- Job: the moving half of a hinged clamp that closes round a glass vessel's flange, 138 mm across and within 24.6 mm of height. Datum: vessel axis and this part's underside.
- It spans from the hinge at -76° to the fixed half at 116°.
- Hinge: a flanged bush, 10 mm outside, on a pin at 86 mm radius. The fixed half's knuckle starts 14.6 mm up.
- A 5 mm stop pin, 10 mm from the hinge's axis at 230°, reaches 4.5 mm below that knuckle. It must stop the jaw 100° open.
- Two pads, 24.4 mm high and 40° long, rock on 4 mm pins at 75.5 mm radius, at 64° and -16°. Each pushes outward with 248 N.
- A red plate, 3 mm thick, closes the underside, keeps the pads in and steadies their pins' lower ends. Three M4 screws hold it, at 77.3 mm radius at -52° and 24°, and at 86 mm at 70°. The fixed half's own plate reaches under the jaw's tip from 90° on, 0.4 mm below it.
- The latch bolt runs square to the joint at 116°, 77.3 mm from the axis and 20.1 mm up. Its sleeve is 7 mm across. Its cam pulls 200 N on a seat 13.1 mm wide with an 8 mm spigot, 12 mm past the joint. The cam turns on a pin 27.4 mm past the joint and reaches 15.5 mm from it; its lever, 12.3 mm wide, shuts flush with the jaw's top.
- Opened by hand many times a day; 200 a year.

Hinge, pad pins and latch must agree in position, so I mill the jaw from aluminium plate with its underside up and drill those bores in one set-up. Turned over, it gets the top, the knuckle, the handle and the latch's rooms.

The ring is 168 mm outside and has a 141 mm room for the flange, which leaves 13.5 mm of wall between the pads' pockets. The knuckle is 14.3 mm high and so clears the fixed one by 0.3 mm. A curved slot, 5.6 mm wide and 5 mm deep, runs round the stop pin, and its end is the open stop.

For the latch there is a 7.6 mm slot for the sleeve and a 13.2 mm wide pocket for cam and seat. The seat's spigot is pressed into a reamed hole, and the pocket's wall backs the seat up, 0.05 mm behind it.

A flat handle, 26 mm wide and 11.3 mm thick, reaches 49 mm beyond the ring. The jaw's tip has a 1 mm lead where it closes.

The part in CadQuery (millimetres):

```python
"""Clamp jaw."""

import math
import cadquery as cq

CLAMP_H = 30
CLAMP_R = 84
FLANGE_ROOM = 141
FLANGE_H = 24.6
CLAMP_LIP = 124
HINGE = (86, -76)
LATCH = (83, 100)
KNUCKLE_R = 15
KNUCKLE_Z = 15
SPLIT = 116
JAW_LIFT = 0.4
JAW_OPEN = 100
LOBES = [(*LATCH, 15), (80, 69, 13), (83, -17, 14)]  # radius, bearing, size
HANDLE_TIP, HANDLE_W, HANDLE_Z = 133, 26, (3, 15)
VEE_RS = (62, 73.5)
VEE_BACK = (79, 82.5)
VEE_SPAN = 20
VEE_CORNER = 3
JAW_VEES, VEE_SHIFT, VEE_PIN_R, VEE_PLAY = (64, -16), 2.5, 78, 1.5  # with the jaw shut the pads stand VEE_SHIFT inward, on the thinnest rims
DRAW_R, DRAW_Z, DRAW_PIVOT = 77.3, 20.5, -11  # where the draw bolt's line passes the vessel's axis, square to the split, and its pin along that line
DRAW_SEAT = 23
DRAW_SLOT_W = 7.6
SLEEVE_D = 7
SLEEVE_TAIL = 7
CAM_THROW = 10
CAM_R = 5.5
CAM_OVER = 4
CAM_STRAIN = 0.04  # by which the shut cam strains bolt and seat
CAM_ROOM_W = 13.2
CAM_FLOOR = -15.8
JAW_SCREWS = [(77.3, -52), (77.3, 24), (86, 70)]
JAW_STOP = (10, 230)
STOP_PIN_D = 5
SLOT_W = 5.6
JAW_LEAD = 1
COARSE = {3: 0.5, 4: 0.7, 5: 0.8, 6: 1, 10: 1.5}
PRESS = {2: 1.98, 2.5: 2.48, 3: 2.98, 4: 3.97, 5: 4.97, 5.5: 5.48, 8: 7.97}  # reamed holes for m6 pins


def polar(r, bearing, z=0):
    return cq.Vector(r * math.cos(math.radians(bearing)), r * math.sin(math.radians(bearing)), z)


def hole(d, depth, *places):
    """Cutters for holes from the underside."""
    return cq.Workplane().pushPoints(places).circle(d / 2).extrude(depth)


def tapped(m, depth):
    """A blind thread, drilled three pitches deeper."""
    pitch = COARSE[m]
    drill, bottom = m - pitch, depth + 3 * pitch
    return (
        cq.Workplane("XZ")
        .polyline([(0, 0), (m / 2, 0), (m / 2, depth), (drill / 2, depth), (drill / 2, bottom), (0, bottom + 0.3 * drill)])
        .close()
        .revolve(360, (0, 0, 0), (0, 1, 0))
    )


def sector(first, last, height, r=300):
    points = [polar(r, first + (last - first) * k / 4) for k in range(5)]
    return cq.Workplane().polyline([cq.Vector(0, 0, 0), *points]).close().extrude(height)


def hollow_corners(body):
    """The upright edges of a body that point inward, where a cutter leaves its radius."""
    solid = body.solids().val()

    def hollow(edge):
        around = [solid.isInside(edge.Center() + polar(0.05, 15 * k + 4)) for k in range(24)]
        return sum(around) > 13

    return body.edges("|Z").filter(hollow)


AT_HINGE = polar(*HINGE)
BUSH_FLANGE = 15  # flange diameter
BUSH_T = 1  # flange thickness
LAP = KNUCKLE_Z - JAW_LIFT - 0.3
VEE_PINS = [polar(VEE_PIN_R - VEE_SHIFT, bearing) for bearing in JAW_VEES]
CAM_X = DRAW_SEAT - CAM_STRAIN + CAM_R + CAM_THROW * math.cos(math.radians(CAM_OVER))  # the cam's pin, from the bolt's eye


def clamp_ring(first, last, height, handle=False):
    """The lobed ring between two bearings."""
    ring = cq.Workplane().circle(CLAMP_R).extrude(height)
    for r, bearing, size in LOBES:
        ring = ring.union(cq.Workplane(origin=polar(r, bearing)).circle(size).extrude(height))
    if handle:
        ring = ring.union(cq.Workplane().center(HANDLE_TIP - 50, 0).slot2D(100, HANDLE_W).extrude(height))
    return hollow_corners(ring).fillet(10).intersect(sector(first, last, height))


def knuckled(ring, height):
    """A ring with the hinge's knuckle joined to it."""
    joined = ring.union(hole(2 * KNUCKLE_R, height, AT_HINGE))
    return (
        hollow_corners(joined)
        .filter(lambda e: math.hypot(e.Center().x - AT_HINGE.x, e.Center().y - AT_HINGE.y) < KNUCKLE_R + 1)
        .fillet(3.5)
    )


def vee_pocket():
    """The room for a pad, about the centre of its own arc."""
    lips, (ends, middle) = VEE_RS[0], VEE_BACK
    start, back = polar(lips, VEE_SPAN), polar(ends, -VEE_SPAN)
    outline = (
        cq.Workplane()
        .moveTo(start.x, start.y)
        .threePointArc((lips, 0), polar(lips, -VEE_SPAN))
        .lineTo(back.x, back.y)
        .threePointArc((middle, 0), polar(ends, VEE_SPAN))
        .close()
        .val()
    )
    outline = outline.fillet2D(VEE_CORNER, [v for v in outline.Vertices() if v.X > lips])
    return cq.Workplane(obj=outline).toPending().offset2D(VEE_PLAY).extrude(FLANGE_H)


def draw_rooms():
    """In the jaw's end: the slot for the latch's sleeve, the pocket for cam and seat, and the channel for the cam's lever"""
    slot_z, pocket_z, channel_z = [floor - JAW_LIFT for floor in (-DRAW_SLOT_W / 2, CAM_FLOOR, SLEEVE_D / 2 - 1)]
    slot = (
        cq.Workplane(origin=(5 + DRAW_SEAT / 2, 0, slot_z))
        .rect(DRAW_SEAT, DRAW_SLOT_W)
        .extrude(CLAMP_H)
        .edges("|Z")
        .fillet(2.5)
    )
    end, half = CAM_X + SLEEVE_TAIL + 1, CAM_ROOM_W / 2
    pocket = (
        cq.Workplane(origin=(0, 0, pocket_z))
        .moveTo(DRAW_SEAT, -half)
        .lineTo(end, -half)
        .lineTo(end, half)
        .lineTo(DRAW_SEAT, half)
        .threePointArc((DRAW_SEAT - half, 0), (DRAW_SEAT, -half))
        .close()
        .extrude(CLAMP_H)
        .edges("|Z and >X")
        .fillet(2.5)
    )
    channel = (
        cq.Workplane(origin=(CAM_X + 25 / 2, 0, channel_z))
        .rect(25, CAM_ROOM_W)
        .extrude(CLAMP_H)
        .edges("|Z")
        .fillet(2.5)
    )
    return [slot, pocket, channel]


def at_draw(tool):
    """Places a tool in the clamp, with its +x along the bolt."""
    return (
        tool.translate((DRAW_PIVOT, 0, 0))
        .rotate((0, 0, 0), (0, 0, 1), SPLIT - 90)
        .translate(polar(DRAW_R, SPLIT, DRAW_Z))
    )


def stop_slot(depth):
    """The way of the body's stop pin through the jaw's knuckle; its far end is the open stop"""
    r, bearing = JAW_STOP
    play = math.degrees((SLOT_W - STOP_PIN_D) / 2 / r)
    first, last = bearing - play, bearing + JAW_OPEN - play
    middle, half = (first + last) / 2, SLOT_W / 2
    start = polar(r + half, first)
    return (
        cq.Workplane(origin=(AT_HINGE.x, AT_HINGE.y, LAP))
        .moveTo(start.x, start.y)
        .threePointArc(polar(r + half, middle), polar(r + half, last))
        .threePointArc(polar(r, last) + polar(half, last + 90), polar(r - half, last))
        .threePointArc(polar(r - half, middle), polar(r - half, first))
        .threePointArc(polar(r, first) + polar(half, first - 90), start)
        .close()
        .extrude(-depth)
    )


first, tip = HINGE[1] + 0.3, SPLIT - 0.3
upper_h = CLAMP_H - JAW_LIFT - LAP
upper = clamp_ring(first, tip, upper_h).cut(hole(2 * (KNUCKLE_R + 2.5), upper_h, AT_HINGE))
handle = clamp_ring(-20, 20, LAP - HANDLE_Z[0], handle=True)
jaw = (
    knuckled(clamp_ring(first, tip, LAP), LAP)
    .union(upper.translate((0, 0, LAP)))
    .union(handle.translate((0, 0, HANDLE_Z[0])))
    .cut(stop_slot(5))
)

# leads the tip onto the body's plate
lead = (
    cq.Workplane()
    .box(50, JAW_LEAD * math.sqrt(2), JAW_LEAD * math.sqrt(2))
    .rotate((0, 0, 0), (1, 0, 0), 45)
    .translate((CLAMP_R, 0, 0))
    .rotate((0, 0, 0), (0, 0, 1), tip)
)
jaw = jaw.cut(lead)

# the room for the flanges, the pads' pockets, and the red plate's threads
jaw = jaw.cut(hole(CLAMP_LIP, CLAMP_H, (0, 0))).cut(hole(FLANGE_ROOM, FLANGE_H, (0, 0)))
for bearing in JAW_VEES:
    jaw = jaw.cut(vee_pocket().translate((-VEE_SHIFT, 0, 0)).rotate((0, 0, 0), (0, 0, 1), bearing))
for at in JAW_SCREWS:
    jaw = jaw.cut(tapped(4, 8).translate(polar(*at)))

jaw = (
    jaw.cut(hole(PRESS[4], CLAMP_H, *VEE_PINS))
    .cut(hole(10, CLAMP_H, AT_HINGE))
    .cut(hole(BUSH_FLANGE + 0.5, BUSH_T - JAW_LIFT, AT_HINGE))
)
for room in draw_rooms():
    jaw = jaw.cut(at_draw(room))
jaw = jaw.cut(at_draw(cq.Workplane(origin=(DRAW_SEAT, 0, 0)).circle(PRESS[8] / 2).extrude(-DRAW_Z)))

result = jaw
```
